The piston of a small air cylinder needs a bearing that keeps its metal off the bore and shares side loads with the rod's bush.

- Cylinder bore: 25 mm, honed and anodised aluminium, greased once for life.
- Seat on the piston: 21.96 mm across, between two lands 3.1 mm apart. It is open at one end until the piston is clamped together.
- Total radial play, seat to bore: about 0.04 mm, so that this bearing takes load before the rod wedges in its bush.
- Side load: 93 N at worst, sliding at up to 0.4 m/s.
- 0 to 60 °C; it must not seize when warm.
- A magnet inside the piston must be sensed through it.
- 20,000 a year.

Acetal slides well on anodised aluminium and doesn't hide a magnet. The pressure is low: 93 N over 25 x 3 mm is 1.2 MPa.

The wall sets the play, so I turn the ring from tube, both diameters in one chucking, since moulding would not hold the wall closely enough. It is 22 mm inside and 24.96 mm outside. That gives 0.04 mm on diameter at the seat and again at the bore, or 0.04 mm radially in all. At 3 mm long it floats by 0.1 mm between the lands.

Heat is the trap. From 20 to 60 °C a closed acetal ring would outgrow the aluminium bore by 25 x 87 x 10⁻⁶ x 40 = 0.087 mm, against 0.04 mm of play, and jam. A 1.5 mm slit lets it grow round the circumference instead, where it needs only about 0.3 mm.

The part in CadQuery (millimetres):

```python
"""Guide ring."""

import cadquery as cq

BORE = 25
GUIDE_BORE, GUIDE_L, GUIDE_PLAY, GUIDE_GAP = 22, 3, 0.04, 1.5
GUIDE_D = BORE - GUIDE_PLAY

ring = (
    cq.Workplane("XY")
    .circle(GUIDE_D / 2)
    .circle(GUIDE_BORE / 2)
    .extrude(GUIDE_L)
)
gap = cq.Workplane("XY").box(GUIDE_D, GUIDE_GAP, GUIDE_L, centered=(False, True, False))

result = ring.cut(gap)
```
